- Encloses the lower left side of a spinning flywheel. Places are from the wheel's axis (forward, up) and from the middle plane.
- Flywheel: Ø404, 30 mm wide, centred; its axle can shift 4 mm either way along a 35° slope.
- Above: the side skirt's lower edge follows that slope, 92 mm below the axis measured square to it. A frame tube runs parallel, its inner face 40 mm to the left and its underside 90 mm below the axis. The main cover ends above this tube.
- Ends: a cross brace between this tube and its right-hand twin has its front face 205 mm behind the axis, and an upright frame tube, 80 mm wide, stands 224 mm in front of it, both measured along the slope at the guard's top edge.
- Below: a flat frame tube, its top 233.4 mm under the axis, with a pilot hole for a 4.2 mm screw 56 mm forward and 30 mm to the left.
- Right: a matching guard meets this one on the middle plane. It has screw bosses at (-56, -211) and (198, -92).
- No finger may reach the wheel from the side or below.
- 20,000 a year.

ABS, injection moulded with an even 2.5 mm wall, gives a stiff, clean shell that opens towards its partner. Its rim has a radius of 232 mm, which just clears the frame tube below and leaves 27 mm round the wheel. The side stands 21 mm out, so its inside is 3.5 mm from the wheel's edge.

The top is cut along the slope, 0.5 mm below the skirt's edge. That would leave an open strip between guard and frame tube, so a shelf, 2.5 mm thick at its root and 2.1 mm at its tip, runs out along the edge to 39 mm and closes it to about 4 mm.

The shelf also closes the ends. If it ran only 186 mm each way from the axis, a finger could reach the wheel past both its ends: that leaves a hole of 19 x 19 mm at the brace, one of 19 x 38 mm at the upright, and an 11 mm slot between rim and upright. So it runs from 208 mm behind the axis to 218 mm in front, measured along the slope, and starts from the middle plane, which carries it across the front of the rim. Its rear end lies 2.5 mm below the brace and reaches 3 mm under it, and its front end stops about 6 mm short of the upright. The right guard needs the same shelf, mirrored, to close its own half, and its designer is asked for it.

Two wells sink the screw heads and bring them down to the middle plane, where they pull the halves together.

A small foot rests on the lower tube. Its screw slot is open towards the outside, so the mould forms it in the main pull without a slide.

The part in CadQuery (millimetres):

```python
"""Left guard.

x is forward, y up and z to the right from the middle plane; the wheel's axis is at (-178, 287.4).
It is drawn on the right and mirrored at the end.
"""

from math import cos, radians, sin, tan
import cadquery as cq


def polar(r, angle):
    return cq.Vector(r * cos(radians(angle)), r * sin(radians(angle)), 0)


BASE_TUBE = (30, 80, 2, 3)
STUB = cq.Vector(-402, 39, 0)
STAY_ANGLE = 35
# Places given along and across a slanted line.
stay = cq.Plane(origin=STUB, xDir=polar(1, STAY_ANGLE), normal=(0, 0, 1))
GUARD_FOOT = (30, -122)
FLY_ALONG = 326
FLY_ABOVE = 75
FLY = stay.toWorldCoords((FLY_ALONG, FLY_ABOVE))
WALL = 2.5
RING_HALF = 21
GUARD_R = 232
COVER_EDGE = -17
SKIRT_HALF = 75
GUARD_SCREWS = [FLY + polar(218, a) for a in (255, 335)]


def tier(plane, x0, y0, x1, y1, levels):
    """A drafted body through levels (inset, height, corner radius)."""
    sketches = []
    for by, z, radius in levels:
        sketch = cq.Sketch().rect(x1 - x0 - 2 * by, y1 - y0 - 2 * by)
        if radius:
            sketch = sketch.vertices().fillet(radius)
        sketches.append(sketch.moved(cq.Location(cq.Vector((x0 + x1) / 2, (y0 + y1) / 2, z))))
    return cq.Workplane(plane).placeSketch(*sketches).loft(ruled=True)


def turned(at, profile):
    """A body of revolution about z through (radius, z)."""
    return cq.Workplane("XZ", origin=at).polyline(profile).close().revolve(360, (0, 0, 0), (0, 1, 0))


def peg(at, d, start, end, draft=1):
    """A drafted boss or core pin, d across at its tip (the end)."""
    root = d / 2 + abs(end - start) * tan(radians(draft))
    return turned(at, [(0, start), (root, start), (d / 2, end), (0, end)])


def wheel_guard(radius, wall=0):
    edge = 6 - wall * 0.6
    r, top = radius - wall, RING_HALF - wall
    return turned(FLY, [(0, -wall), (r, -wall), (r - 0.4, top - edge), (r - 0.4 - edge, top), (0, top)])


x, y = GUARD_FOOT  # here x is to the side and y forward
floor, edge = STUB.y + BASE_TUBE[0] / 2, COVER_EDGE - 0.5
GUARD_FOOT_PLAN = (y - 16, floor, y + 16, 80)

# The outer form: wheel guard, foot, foot tab and the strip along the stay
form = (
    wheel_guard(GUARD_R)
    .union(tier("XY", *GUARD_FOOT_PLAN, [(0, 0, 3), (0.2, RING_HALF - 1, 2.8)]))
    .union(tier("XY", y - 10, floor + 0.1, y + 10, floor + 3.3, [(0, RING_HALF - 2, 0), (0.2, x + 7, 0)]))
    # The strip reaches under the brace and, past the rim, almost to the upright
    .union(tier(stay, 118, edge - 3, 544, edge + 1, [(0, 0, 0), (0.4, 39, 0)]))
)

# Trimmed along the stay, with a slight draft
beyond = cq.Plane(
    origin=stay.toWorldCoords((0, edge)),
    xDir=polar(1, STAY_ANGLE),
    normal=polar(1, STAY_ANGLE + 90) + cq.Vector(0, 0, 0.012),
)
form = form.cut(cq.Workplane(beyond).rect(1500, 1500).extrude(400))

# The open slot in the foot tab
slot = (
    cq.Workplane("XZ", origin=(0, floor + 4, 0))
    .polyline([(y - 2.2, x - 2.3), (y + 2.2, x - 2.3), (y + 2.4, x + 8), (y - 2.4, x + 8)])
    .close()
    .extrude(5)
)
form = form.cut(slot)

# The room inside, left solid around the screws
foot_room = [(2.525125, -1, 0.5), (2.675125, RING_HALF - 1 - WALL, 0.5)]
room = wheel_guard(GUARD_R, WALL).union(tier("XY", *GUARD_FOOT_PLAN, foot_room))
for at in GUARD_SCREWS:
    room = room.cut(peg(at, 13.5, SKIRT_HALF, 0, 0.6))

guard = form.cut(room)

# Wells for the tapping screws' heads
for at in GUARD_SCREWS:
    guard = guard.cut(peg(at, 9, SKIRT_HALF + 1, WALL, 0.6))
    guard = guard.cut(cq.Workplane("XY", origin=at).circle(4.5 / 2).extrude(WALL))

result = guard.mirror("XY")
```
